The cross beam of a gantry robot stands on edge and guides a 25 kg carriage over 900 mm. We need 300 a year.

Datums: y from the middle of its width, z from its back face.
- Length 1,126 mm. End housings are held by M5 screws at y ±24 and ±60, z 5.5.
- Two size 15 rails, 15 wide, at y ±50 with undersides at z 36; M4 screws every 60 mm, 19 to a rail, the middle one at the beam's mid-length. Their ball blocks are 34 wide.
- A 30 mm belt at y 0 runs out at z 50 to 54 and returns at z 12 to 16. Its moving clamps are 38 wide and reach down to z 44.7.
- Behind: uprights on M6 screws in rows y ±72; brackets on M5 in rows ±36 and 72, anywhere along the beam.
- On the +y flank: end stops on M6 at z 30, and flush 5 mm switches at z 14.5, both adjustable lengthwise.
- Loads: 32 N m of twist from the payload, 900 N of belt pull.

Almost everything this beam carries runs along its whole length, so I extrude it in 6063-T6, 160 wide and 52 high. T-slots behind and on the flanks take nuts at any place, and a narrow slot takes the switches. Closed chambers stiffen the section against the 32 N m twist, and the middle one, 44 mm wide at the belt, brings the return run back. Above it a channel 40 wide with its floor at z 44 leaves the clamps 1 mm a side.

An extruded face isn't true enough for rails, so it's left at z 38 and milled to 36. Both seats are 16 wide. One rail is pushed against a flank; the other has 0.5 mm each side, so that the carriage can line it up. The M4 threads go through an 8.5 mm bed into the chamber below, which gives full thread and a way out for chips. Four extruded 4.2 mm ports are tapped M5, 15 deep, at each end.

The part in CadQuery (millimetres):

```python
"""Y profile."""

import math
import cadquery as cq

PITCH = {3: 0.5, 4: 0.7, 5: 0.8, 6: 1, 8: 1.25, 10: 1, 14: 1.5, 16: 1.5, 20: 1}  # fine from M10 up
T_SLOT = dict(mouth=6.2, width=11, lip=3, depth=9.2)  # slot 6 of aluminium profiles
SWITCH = dict(mouth=5, width=6.5, lip=1.5, depth=6.5)  # size 8 sensor slot
RAIL_WIDTH, RAIL_PITCH, RAIL_SCREW = 15, 60, 4  # size 15 profile rail
RAIL_SEAT, RAIL_BED, RAIL_GAP = 36, 8.5, 3
GROOVE_WIDTH, GROOVE_DEPTH = 16, 2  # the milled seat of a rail
END_SCREW_HEIGHT = 5.5
PORT_THREAD = 15
LENGTH, WIDTH, TOP, CHANNEL = 1126, 160, 52, 44
RAILS = (-50, 50)
SLOTS = (36, 72)
PORTS = (-60, -24, 24, 60)
Y_EDGE, Y_SWITCH_SLOT, Y_SIDE_SLOT = 42, 14.5, 30
BOTH = (-1, 1)


def outline(sketch, corners):
    """Draws a closed wire from corners (x, y), or (x, y, radius) where the corner is rounded."""
    ends = []
    for before, (x, y, *radius), after in zip(corners[-1:] + corners[:-1], corners, corners[1:] + corners[:1]):
        here = cq.Vector(x, y)
        if radius:
            a = (cq.Vector(*before[:2]) - here).normalized()
            b = (cq.Vector(*after[:2]) - here).normalized()
            half = a.getAngle(b) / 2
            leg, rise = radius[0] / math.tan(half), radius[0] / math.sin(half) - radius[0]
            ends.append((here + a * leg, here + (a + b).normalized() * rise, here + b * leg))
        else:
            ends.append((here,))
    sketch = sketch.moveTo(ends[-1][-1].x, ends[-1][-1].y)
    for corner in ends:
        sketch = sketch.lineTo(corner[0].x, corner[0].y)
        if len(corner) == 3:
            sketch = sketch.threePointArc((corner[1].x, corner[1].y), (corner[2].x, corner[2].y))
    return sketch.close()


def mirrored(half):
    """The corners of a section, from those of its right half."""
    return half + [(-x, *rest) for x, *rest in reversed(half)]


def undercut(middle, inward, mouth, width, lip, depth):
    """The corners of a T-slot or sensor slot in an outline that runs anticlockwise."""
    half = [(mouth / 2, 0, 0.4), (mouth / 2, lip), (width / 2, lip), (width / 2, depth, 1)]
    return [(middle[0] - s * inward[1] + t * inward[0], middle[1] + s * inward[0] + t * inward[1], *r)
            for s, t, *r in mirrored(half)]


def rail_holes(length):
    count = int((length - 12) // RAIL_PITCH) + 1
    return [(k - (count - 1) / 2) * RAIL_PITCH for k in range(count)]


def y_section():
    w, bed, raw = WIDTH / 2, RAIL_SEAT - RAIL_BED, RAIL_SEAT + GROOVE_DEPTH
    half = [*(c for y in SLOTS for c in undercut((y, 0), (0, 1), **T_SLOT)), (w, 0, 1),
            *undercut((w, Y_SWITCH_SLOT), (-1, 0), **SWITCH),
            *undercut((w, Y_SIDE_SLOT), (-1, 0), **T_SLOT),
            (w, Y_EDGE, 2), (68, Y_EDGE, 1), (68, raw, 1), (31, raw, 1),
            (31, 46, 1), (26, TOP, 1), (20, TOP, 1), (20, CHANNEL, 0.5)]
    side = [(25, 12.5, 2), (45, 12.5, 1), (45, 3.5, 2), (54.5, 3.5, 2), (54.5, 12.5, 1), (67.5, 12.5, 2),
            (67.5, 32, 2), (57, 32, 2), (57, bed, 2), (43, bed, 2), (43, 32, 2), (25, 32, 2)]
    middle = mirrored([(18.5, 3.5, 2), (18.5, 12.5, 1), (22, 12.5, 2), (22, 35, 1),
                       (27.5, 35, 2), (27.5, 40.5, 2)])  # the belt returns here
    sketch = cq.Workplane("YZ")
    for corners in (mirrored(half), side, mirrored(side)[len(side):], middle):
        sketch = outline(sketch, corners)
    return sketch.pushPoints(end_ports).circle((5 - PITCH[5]) / 2)


end_ports = [(y, END_SCREW_HEIGHT) for y in PORTS]
rail_points = [(x, y) for y in RAILS for x in rail_holes(LENGTH - 2 * RAIL_GAP)]

profile = y_section().extrude(LENGTH / 2, both=True)

# The first rail is pushed against its lower flank; a second has play, and is lined up by the slide.
for low in (RAILS[0] - RAIL_WIDTH / 2, RAILS[1] - GROOVE_WIDTH / 2):
    groove = cq.Workplane("XY").box(LENGTH, GROOVE_WIDTH, GROOVE_DEPTH, centered=(True, False, False))
    profile = profile.cut(groove.translate((0, low, RAIL_SEAT)))

profile = (
    profile.copyWorkplane(cq.Workplane("XY", origin=(0, 0, RAIL_SEAT)))
    .pushPoints(rail_points)
    .circle(RAIL_SCREW / 2)
    .cutBlind(-RAIL_BED)
)
for s in BOTH:
    profile = (
        profile.copyWorkplane(cq.Workplane("YZ", origin=(s * LENGTH / 2, 0, 0)))
        .pushPoints(end_ports)
        .circle(5 / 2)
        .cutBlind(-s * PORT_THREAD)
    )

result = profile
```
